A servo motor with a 60 mm square face, 50 mm pilot and four 4.5 mm flange holes on a 70 mm circle hangs in a window of an aluminium casting, its face flush with the casting's rim, and this part joins the two. Taking the shaft as datum, x forward and z up, the rim has M4 threads at (38.2, −14.3), (38.2, 13.7) and (−10.8, 40.7); the toothed belt runs to a pulley 121.5 mm away, 63.5° above forward, pulls with up to 190 N, and needs 3 mm of motor travel along that line for tension. Everything, screw heads included, must stay within 11 mm of the motor's face, below the belt, and 1,500 are needed a year for a dry indoor robot.

Everything to be joined lies in one plane, so a flat plate will do. It is laser-cut from 4 mm mild steel S235, tapped in a jig and zinc plated.

The motor screws come through its flange from behind, so the plate itself carries the M4 threads. Steel 4 mm thick gives 5.7 turns of thread, and no nuts are needed under the belt. With washers and cap heads the stack is 8.8 mm high, inside the 11 mm allowed.

The outline follows the motor's square, with three ears of 7.5 mm radius reaching the rim's threads. Each ear has a slot 4.5 mm wide with 3 mm of travel. All three slots point along the line between the pulleys, so the motor moves straight back as the belt is tightened. The centre hole is 50.3 mm, which clears the motor's pilot.

The part in CadQuery (millimetres):

```python
"""Motor plate A2. The origin is the robot's, not the shaft: the shaft lies at x = -34.2, z = 236.3, the motor's face at y = 56, and the belt on the +y side."""

import math
import cadquery as cq

SHOULDER = (20, 345)  # x and z of the axis of the pulley that the belt drives
COLUMN_RIM = 56
FRAME, PILOT, CIRCLE, EARS, SCREW, PLATE = 60, 50, 70, 4, 4, 4  # the motor and the thickness of its plate
SMALL, LARGE, TEETH, HEADING = 42, 40, 122, 243.5  # the belt drive
BELT_PITCH = 3
CLEARANCE = 4.5
HEAD = 7
PLATE_EARS = [(4, 222), (4, 250), (-45, 277)]
TENSION = 3  # length of travel in the slots


def polar(radius, angle, centre=(0, 0)):
    return centre[0] + radius * math.cos(math.radians(angle)), centre[1] + radius * math.sin(math.radians(angle))


def bearing_of(a, b):
    return math.degrees(math.atan2(b[1] - a[1], b[0] - a[0]))


def pitch_radius(teeth):
    return teeth * BELT_PITCH / (2 * math.pi)


def belt_span():
    """Distance between the pulleys at which the belt is tight."""
    large, small, span = pitch_radius(LARGE), pitch_radius(SMALL), 50
    for _ in range(20):
        slant = math.asin((large - small) / span)
        span = (TEETH * BELT_PITCH - large * (math.pi + 2 * slant) - small * (math.pi - 2 * slant)) / (2 * math.cos(slant))
    return span


centre = polar(belt_span(), HEADING, SHOULDER)
face = cq.Workplane("XZ", origin=(0, COLUMN_RIM, 0))

# The motor's square, with slotted ears that let the belt be tightened
plate = face.center(*centre).rect(FRAME, FRAME).extrude(-PLATE).edges("|Y").chamfer(SCREW)

half = FRAME / 2 - HEAD
ear_width = 2 * (HEAD + 0.5)
for ear in PLATE_EARS:
    root = [min(max(e, c - half), c + half) for e, c in zip(ear, centre)]
    middle = ((root[0] + ear[0]) / 2, (root[1] + ear[1]) / 2)
    plate = plate.union(
        face.pushPoints([middle])
        .slot2D(math.dist(root, ear) + ear_width, ear_width, bearing_of(root, ear))
        .extrude(-PLATE)
    )

plate = (
    plate.copyWorkplane(face)
    .pushPoints(PLATE_EARS)
    .slot2D(TENSION + CLEARANCE, CLEARANCE, HEADING)
    .cutBlind(-PLATE)
)
plate = plate.copyWorkplane(face).pushPoints([centre]).circle(PILOT / 2 + 0.15).cutBlind(-PLATE)

# motor screws
screws = [polar(CIRCLE / 2, 45 + 360 * k / EARS, centre) for k in range(EARS)]
plate = plate.copyWorkplane(face).pushPoints(screws).circle(SCREW / 2).cutBlind(-PLATE)

result = plate
```
